Two of the four rotors on a 38 g quadcopter turn anticlockwise, seen from above, and this is their propeller; 400,000 a year. It sits on a plain 0.8 mm shaft that stands 5 mm out of the motor's upper face. The motor's housing rises 1.0 mm above that face. Each rotor must lift 10.6 g in hover and about 16.5 g at 36,000 rpm, where the motor gives about 0.8 mN m for a short time. The next rotors' axes are 44 mm away, a strut passes 21.3 mm from the shaft's axis, and a cage comes down to 7.9 mm above the motor's face. It must go on by hand and stay on without a screw.

The strut at 21.3 mm and the neighbour at 44 mm limit the disc. A diameter of 39.5 mm leaves 1.5 mm to the strut and 4.5 mm to the next disc.

Hub and two blades are one PP moulding, light and tough enough to bend when it hits something. The bore is 0.76 mm for a press fit on the 0.8 mm shaft, with a flared mouth to find it. It is blind and 3.8 mm deep, so the shaft's end stops the hub 1.2 mm above the motor's face, and 0.2 mm above the housing.

The blades twist from 32° at the root to 12.5° at the tip, because the tip moves faster through the same air. Seen from above they are widest, about 6.9 mm, beyond mid-span, and end in an elliptic tip. Their upright thickness falls from 0.95 to 0.72 mm, which keeps weight near the hub.

The part in build123d (millimetres):

```python
"""Propeller A. Its origin is the middle of the hub's underside, 1.2 mm above the motor's upper face.
MOTOR_FACE_Z and HUB_Z are heights in the whole craft; only their difference counts here."""

import math
from functools import cache
from build123d import *

DRAFT = 1
MOTOR_FACE_Z = 22.2
SHAFT_D = 0.8
SHAFT_OUT = 5
PROP_D, HUB_D, HUB_H, HUB_Z = 39.5, 3.7, 5.1, 23.4
PROP_BORE = SHAFT_D - 0.04  # press fit on the motor's plain 0.8 mm shaft
PROP_BORE_L = MOTOR_FACE_Z + SHAFT_OUT - HUB_Z  # the shaft's end stops on the floor, which keeps the hub off the motor
HUB_DIMPLE_D, HUB_DIMPLE_H = 1.2, 0.5
BLADE_ROOT, BLADE_Z, BLADE_SWEEP, BLADE_CAMBER = 0.9, 3.1, 0.7, 0.08
BLADE_CHORD = (2.6, 12.5)  # root and tip of the wedge that the elliptic tip rounds off
BLADE_PITCH = (32, 12.5)  # degrees at root and tip
BLADE_T = (0.95, 0.72)
BLADE_FACE = [(-1, 0.4), (-0.85, 1.3), (0, 0.8), (0.85, 1.3), (1, 0.4)]  # control points of a face, in half chords and half thicknesses


def lean(height, angle=DRAFT):
    """What a drafted wall gains over that height."""
    return height * math.tan(math.radians(angle))


def turned(points):
    """An outline of (radius, z), revolved about z."""
    with BuildPart() as body:
        with BuildSketch(Plane.XZ):
            Polygon(*points, align=None)
        revolve(axis=Axis.Z)
    return body.part


def blade_section(span):
    """Radius, and the point at (along, across), where span runs from the root (0) to the tip (1), along from the trailing (-1)
    to the leading edge (1), and across from the lower (-1) to the upper face (1)."""
    def between(root, tip):
        return root + (tip - root) * span

    chord = between(*BLADE_CHORD) * math.sqrt(1 - span**2)
    rise = chord / between(*(1 / lean(1, angle) for angle in BLADE_PITCH))
    middle, height = -BLADE_SWEEP * span * (2.8 - 2.2 * span), BLADE_Z + 0.6 * span * (1.6 * span - 1)

    def point(along, across=0):
        return middle + along * chord / 2, height + along * rise / 2 + BLADE_CAMBER * chord * (0.7 - along**2) + across * between(*BLADE_T) / 2

    return between(BLADE_ROOT, PROP_D / 2), point


BLADE_SPANS = [math.sin(math.radians(angle)) for angle in range(0, 89, 8)]


@cache
def make_propeller_a():
    """Turns anticlockwise, seen from above."""
    with BuildPart() as blade:
        for radius, point in map(blade_section, BLADE_SPANS):
            with BuildSketch(Plane.YZ.offset(radius)):
                with BuildLine():
                    for face in (1, -1):
                        Bezier(*(point(face * along, face * across) for along, across in BLADE_FACE))
                        Line(point(face, face * BLADE_FACE[0][1]), point(face, -face * BLADE_FACE[0][1]))
                make_face()
        loft()
    with BuildPart() as propeller:
        add(turned([(0, 0), (HUB_D / 2 - 0.1, 0), (HUB_D / 2, BLADE_Z), (HUB_D / 2 - 0.04, HUB_H), (0, HUB_H)]))
        fillet(propeller.edges().group_by(Axis.Z)[-1], 0.7)
        with PolarLocations(0, 2):
            add(blade.part)
        add(turned([(0, 0), (PROP_BORE / 2 + 0.3, 0), (PROP_BORE / 2, 0.3), (PROP_BORE / 2, PROP_BORE_L), (0, PROP_BORE_L)]), mode=Mode.SUBTRACT)
        with Locations((0, 0, HUB_H)):
            Hole(HUB_DIMPLE_D / 2, HUB_DIMPLE_H)
    return propeller.part


result = make_propeller_a()
```
